Between an aluminium piston and a hardened steel rod we need a piece that passes on the clamping force and also stops the opening stroke. Take the piston's clamped face as height 0.

- **Piston:** the face lies in a recess 22 mm across and 2 deep.
- **Rod:** 19.95 mm, its end at height 7. A cone leaves an end face 17.8 mm across, with an M10 thread and a 2 mm slot in it.
- **Screw:** M10 through the middle, 48 kN.
- **Dowel:** 2 mm, 12 long, 8.25 off the axis. It reaches 3 into the piston and 2 into the rod, and must stay in your piece.
- **Stop:** a fixed aluminium boss, 27 outside and 20 inside, face at height 33. You rise 21 and meet it with about 1.2 kN at rest.
- **Around you:** a spring of 28.2 mm inside diameter.

The rod's end face, less thread and slot, is about 142 mm², so 48 kN presses on it with 338 MPa. The spacer spreads this over a 22 mm pilot: about 262 mm², or 183 MPa, which the aluminium piston can bear. That calls for strong steel, so it is turned from 42CrMo4 and blackened.

The pilot's face does the bearing. The 27 mm shoulder starts 2.2 up and stays 0.2 clear of the piston's rim, so the load path is certain.

The top is at height 12, which meets the boss after exactly 21 mm. Its 27 mm diameter matches the boss and passes inside the spring.

A 20 mm seat, 5 deep, centres the rod and leaves a 7 mm web. The dowel is pressed into a 2 mm hole through that web. Chamfers of 0.4 lead the pilot and the rod in.

The model, in build123d:

```python
"""Spacer. Its origin lies on the pilot's face, which bears on the piston; the shoulder stays clear."""

from build123d import *

LEAD = 0.4  # lead-in chamfer of seats and spigots
SEAT_SPARE = 0.2
ROD_D = 20
ROD_END_Z = 32
FLOOR_Z = 5
HUB_D = 27
HUB_H = 22
PISTON_HOLE = 10.5
PILOT_D, PILOT_H, PILOT_PLAY, ROD_SEAT = 22, 2, 0.05, 5
SPACER_Z = FLOOR_Z + HUB_H - PILOT_H
SPACER_H = ROD_END_Z + ROD_SEAT - SPACER_Z
DOWEL_D = 2
DOWEL_X = PISTON_HOLE / 2 + 1.5 * DOWEL_D
BELOW = (Align.CENTER, Align.CENTER, Align.MAX)
ABOVE = (Align.CENTER, Align.CENTER, Align.MIN)


def hole(d, deep, lead=0.0):
    """A hole below each current location, with a chamfer at its mouth."""
    Cylinder(d / 2, deep, align=BELOW, mode=Mode.SUBTRACT)
    if lead:
        Cone(d / 2, d / 2 + lead, lead, align=BELOW, mode=Mode.SUBTRACT)


with BuildPart() as spacer:
    Cylinder((PILOT_D - PILOT_PLAY) / 2, SPACER_H, align=ABOVE)
    with Locations((0, 0, SPACER_H)):
        Cylinder(HUB_D / 2, SPACER_H - PILOT_H - SEAT_SPARE, align=BELOW)
    rims = spacer.edges().filter_by(GeomType.CIRCLE)
    chamfer([*rims.group_by(SortBy.RADIUS)[-1], rims.sort_by(Axis.Z)[0]], LEAD)
    with Locations((0, 0, SPACER_H)):
        hole(ROD_D, ROD_SEAT, LEAD)
        hole(PISTON_HOLE, SPACER_H)
    with Locations((DOWEL_X, 0, SPACER_H - ROD_SEAT)):
        hole(DOWEL_D, SPACER_H - ROD_SEAT)

result = spacer.part
```
